Please design the plate that clamps a two-blade propeller onto its motor. The propeller's hub is 21 mm across and 6 mm high, with a 4 mm bore and four M3 holes on a 12 mm circle, two of them in line with the blades. The motor's shaft stands 1 mm out of the hub's top. Two opposite M3 screws go through plate and hub into the motor.

It spins at up to 6,000 rpm. The propeller pulls up against it with 13.5 N and takes 0.29 N·m. District staff change propellers outdoors, of both hands, so it must fit either. The aircraft has four rotors and we build 250 a year: 1,000 plates.

At 6,000 rpm this plate must be symmetrical, or it shakes the arm. A flat profile, laser-cut from 2 mm 6061-T6 and then tumbled, gives that without machining.

The 28 mm disc covers the whole 21 mm hub, so the pull spreads over it. The centre hole is 4.2 mm and clears the shaft. All four 3.2 mm holes are there, though only two take screws, so the plate goes on at any quarter turn and suits either hand of propeller. The two screws share the torque at 6 mm radius: 0.29 / (2 × 0.006) = 24 N each, about 4 MPa on the edge of a hole.

Two wings, 67 mm from tip to tip and 10.5 mm wide, each have a slot of 9 × 2.5 mm. They are alike, so they don't upset the balance.

The model, in build123d:

```python
"""Propeller cap."""

import math
from collections import namedtuple
from build123d import *

M3_CLOSE = 3.2  # close clearance in carbon and sheet
Motor = namedtuple("Motor", "d height base_d base_h stator_d stator_z stack overhang coil_w shaft bore "
                            "bearing_d bearing_w tube_d tube_top hub_z flux_ring")
LIFT = Motor(d=40, height=25, base_d=32, base_h=5, stator_d=35, stator_z=8.5, stack=8, overhang=2, coil_w=5,
             shaft=4, bore=0, bearing_d=9, bearing_w=4, tube_d=12, tube_top=18.5, hub_z=20, flux_ring=1.2)
PROP_PCD = 12
PROP_CAP_D, PROP_CAP_T, WING_SPAN, WING_W, WING_R = 28, 2, 67, 10.5, 4
WING_SLOT_X, WING_SLOT_L, WING_SLOT_W = 19, 9, 2.5


def polar(centre, radius, angle):
    return centre[0] + radius * math.cos(math.radians(angle)), centre[1] + radius * math.sin(math.radians(angle))


PROP_HOLES = [polar((0, 0), PROP_PCD / 2, 90 * k) for k in range(4)]

with BuildPart() as cap:
    with BuildSketch() as outline:
        Circle(PROP_CAP_D / 2)
        RectangleRounded(WING_SPAN, WING_W, WING_R)
        fillet(outline.vertices().filter_by(lambda v: abs(v.X) < PROP_CAP_D / 2 and abs(v.Y) > 1), 1.5)
        with GridLocations(2 * WING_SLOT_X, 0, 2, 1):
            SlotOverall(WING_SLOT_L, WING_SLOT_W, mode=Mode.SUBTRACT)
    extrude(amount=PROP_CAP_T)
    Hole(LIFT.shaft / 2 + 0.1)
    with Locations(*PROP_HOLES):
        Hole(M3_CLOSE / 2)

result = cap.part
```
